A heavy robot arm needs a foundation between its feet and a moulding machine's platen. All positions are from the arm's upright axis. The arm has twelve round feet of 54 mm. Ten take M24 bolts that reach 32 mm below the feet: six at 385 mm radius, at 36, 54 and 66° either side of forward, and four at 240 and 305 mm behind the axis, 385 mm to either side. The other two feet, 60 mm behind and 385 mm to either side, are located by 25 mm sleeves that go 20 mm down. The platen takes eight M24 bolts: 880 mm behind the axis at ±140 and ±400 mm, 1,020 behind at ±260, and 1,160 behind at ±90. The arm tips this foundation with about 43 kNm at the first of these rows. Width is limited to 1.1 m; 300 are needed a year.

Everything hangs forward of the platen bolts, so this is a thick cantilever. I take 100 mm of S355. At the first bolt row 980 mm of width less four 25 mm holes leaves 880. The arm's 43 kNm and 6 from the plate's own weight, over 880 × 100²/6 mm³, give 33 MPa. The strength is ample; the thickness is there for stiffness, and it takes deep threads.

The outline is flame-cut: a 490 mm radius in front, straight sides, and a tail that narrows to 220 mm round the last bolts. A rolled plate this thick may be 5 mm out of flat in a metre and 8 in two, and this one is 1.73 m long. With nothing milled but seats 1 mm deep, some seats would not clean up, and the underside would rock on the platen. So the plate is ordered 110 mm thick and milled flat on both faces to 100: the extra 10 mm take up the 8 and leave 2 for the cutter and the plate's own tolerance. Twelve seats of 60 mm for the 54 mm feet are then milled 1 mm deep, in one set-up with the top, and the feet stand in one plane.

The ten M24 holes are threaded 38 mm deep for the 32 mm of bolt. The sleeve holes are reamed to 25 mm, 20 mm deep, and the platen holes are 25 mm right through. The cut edges have 0.8 mm chamfers.

The part in build123d (millimetres):

```python
"""Adapter plate."""

import math
from dataclasses import dataclass, replace
from build123d import *

Z = Vector(0, 0, 1)
STOCK = 3  # on the machined faces of castings
LEAD = 0.8  # lead-in chamfers
PITCH = {3: 0.5, 4: 0.7, 5: 0.8, 6: 1, 8: 1.25, 10: 1.5, 12: 1.75, 16: 2, 20: 2.5, 24: 3}
CLEAR = {3: 3.2, 4: 4.5, 5: 5.5, 6: 6.6, 8: 9, 10: 11, 12: 13.5, 16: 17.5, 24: 25}
PLATE_T, PLATE_SKIN, PLATE_R, PLATE_CORNER, PLATE_REAR, PLATE_TAIL = 99, 1, 490, -905, -1240, 110
ANCHOR_R, ANCHOR_ANGLES, ANCHOR_REAR, ANCHOR_TOP, ANCHOR_BOSS = 385, (36, 54, 66), (-240, -305), 124, 54


def polar(r, angle, z=0):
    return Vector(r * math.cos(math.radians(angle)), r * math.sin(math.radians(angle)), z)


def spot(place, *point):
    """Where a point of that place lies."""
    return (place * Pos(*point)).position


def way(place, direction):
    return spot(place, direction) - place.position


def outline(points):
    """A face through corners (x, y) or (x, y, radius)."""
    with BuildSketch() as sketch:
        turn = sum(a[0] * b[1] - a[1] * b[0] for a, b in zip(points, [*points[1:], points[0]]))
        Polygon(*[p[:2] for p in (points if turn > 0 else points[::-1])], align=None)
        for x, y, radius in (p for p in points if len(p) > 2 and p[2]):
            fillet(sketch.vertices().sort_by_distance((x, y, 0))[0], radius)
    return sketch.sketch


def rectangle(w, h, radius, x=0, y=0):
    return [(x + i * w / 2, y + j * h / 2, radius) for i, j in ((-1, -1), (1, -1), (1, 1), (-1, 1))]


def turned(profile):
    """A profile of (r, z) corners revolved about z."""
    with BuildPart() as part:
        revolve(Plane.XZ * outline(profile), Axis.Z)
    return part.part


def slab(shape, z0, z1, edge=0, place=Location()):
    """An outline extruded from z0 to z1 of a place, with both rims rounded."""
    with BuildPart() as part:
        extrude(Pos(0, 0, z0) * (outline(shape) if isinstance(shape, list) else shape), z1 - z0, Z)
        if edge:
            fillet(part.edges().group_by(Axis.Z)[0] + part.edges().group_by(Axis.Z)[-1], edge)
    return place * part.part


@dataclass(frozen=True)
class Feature:
    """Something repeated at points; out points away from the metal, toward the tool or the screw's head."""
    points: list
    out: Vector

    def at(self, place):
        return replace(self, points=[spot(place, Vector(p)) for p in self.points], out=way(place, self.out))

    def seen(self, place):
        """The same, in the coordinates of a piece that stands at place."""
        return self.at(place.inverse())

    @property
    def places(self):
        return [Plane(p, z_dir=self.out).location for p in self.points]


@dataclass(frozen=True)
class Holes(Feature):
    """Drilled holes; thread is the length that is tapped, to d."""
    d: float
    depth: float
    thread: float = 0
    fine: float = 0
    reamed: bool = False

    @property
    def pitch(self):
        return self.fine or PITCH[self.d]

    @property
    def drill(self):
        return self.d - self.pitch if self.thread else self.d - 0.25 * self.reamed

    def cutter(self):
        r = (self.drill if self.thread else self.d) / 2
        mouth = [(self.d / 2, 0), (self.d / 2, -self.thread), (r, -self.thread)] if self.thread else [(r, 0)]
        return turned([(0, 0), *mouth, (r, -self.depth), (0, -self.depth - 0.6 * r)])


@dataclass(frozen=True)
class Seat(Feature):
    """A round face or bore, milled down to the points; mouth is the height of a fitting bore's lead-in."""
    d: float
    height: float
    name: str
    mouth: float = 0

    def cutter(self):
        r, top = self.d / 2, self.mouth or self.height
        wall = [(r, top - LEAD), (r + LEAD + 0.5, top + 0.5), (0, top + 0.5)] if self.mouth else [(r, top), (0, top)]
        return turned([(0, 0), (r, 0), *wall])


@dataclass(frozen=True)
class SpotFaces(Seat):
    """Shallow seats of the size of a flat drill."""


@dataclass(frozen=True)
class Flat:
    """A face milled down to z = 0 of a place, within a rounded rectangle."""
    place: Location
    w: float
    h: float
    height: float
    name: str
    radius: float = 11

    def at(self, place):
        return replace(self, place=place * self.place)

    @property
    def places(self):
        return [self.place]

    @property
    def out(self):
        return way(self.place, Z)

    def cutter(self):
        return slab(rectangle(self.w, self.h, self.radius), 0, self.height)


@dataclass(frozen=True)
class Screws(Feature):
    """Screws whose heads bear at the points, and whose threads begin after grip."""
    d: int
    length: float
    grip: float

    @property
    def clear(self):
        return Holes(self.points, self.out, CLEAR[self.d], self.grip + 1)

    @property
    def tapped(self):
        thread = self.length - self.grip + 2 * PITCH[self.d]
        return Holes([Vector(p) - self.out * self.grip for p in self.points], self.out, self.d, thread + 2 * PITCH[self.d], thread)

    def spot_faces(self, d):
        return SpotFaces(self.points, self.out, d, 2 * STOCK, "seats of the screw heads")

    def through(self, wall):
        return replace(self, length=self.grip + wall + 1).tapped


def machined(blank, work):
    """The blank with its seats, flats and holes cut."""
    with BuildPart() as part:
        add(blank)
        for kinds in ((Seat, Flat), Holes):
            cutters = [place * cutter for f in work if isinstance(f, kinds) for cutter in [f.cutter().solid()] for place in f.places]
            if cutters:
                add(cutters, mode=Mode.SUBTRACT, clean=False)
    return part.part


ANCHORS = Screws([polar(ANCHOR_R, s * a, ANCHOR_TOP + 4) for s in (-1, 1) for a in ANCHOR_ANGLES]
                 + [Vector(x, s * ANCHOR_R, ANCHOR_TOP + 4) for s in (-1, 1) for x in ANCHOR_REAR], Z, 24, 160, ANCHOR_TOP + 4)
GUIDES = [Vector(-60, s * ANCHOR_R, 0) for s in (-1, 1)]
PLATEN_HOLES = [Vector(x, s * y, PLATE_SKIN) for x, y in ((-880, 400), (-880, 140), (-1020, 260), (-1160, 90)) for s in (-1, 1)]


def round_nosed(radius, rear):
    """Half a circle in front, and straight sides back to the given corners."""
    with BuildSketch() as sketch:
        Circle(radius)
        add(outline([(0, radius), *rear, *[(p[0], -p[1], *p[2:]) for p in rear[::-1]], (0, -radius)]))
    return sketch.sketch


BASE_FEET = [Vector(p.X, p.Y, 0) for p in ANCHORS.points] + GUIDES
ADAPTER_PLATE_WORK = [Seat(BASE_FEET, Z, ANCHOR_BOSS + 6, 2 * PLATE_SKIN, "seats of the feet"), ANCHORS.tapped, Holes(GUIDES, Z, 25, 20, reamed=True),
                      Holes(PLATEN_HOLES, Z, CLEAR[24], PLATE_T + 3)]


# Flame-cut from 110 mm plate, and milled flat on both faces to the thickness drawn here
def adapter_plate_blank():
    return slab(round_nosed(PLATE_R, [(PLATE_CORNER, PLATE_R, 10), (PLATE_REAR, PLATE_TAIL, 10)]), -PLATE_T, PLATE_SKIN)


with BuildPart() as part:
    add(adapter_plate_blank())
    chamfer(part.edges().filter_by(Plane.XY), LEAD)

result = machined(part.part, ADAPTER_PLATE_WORK)
```
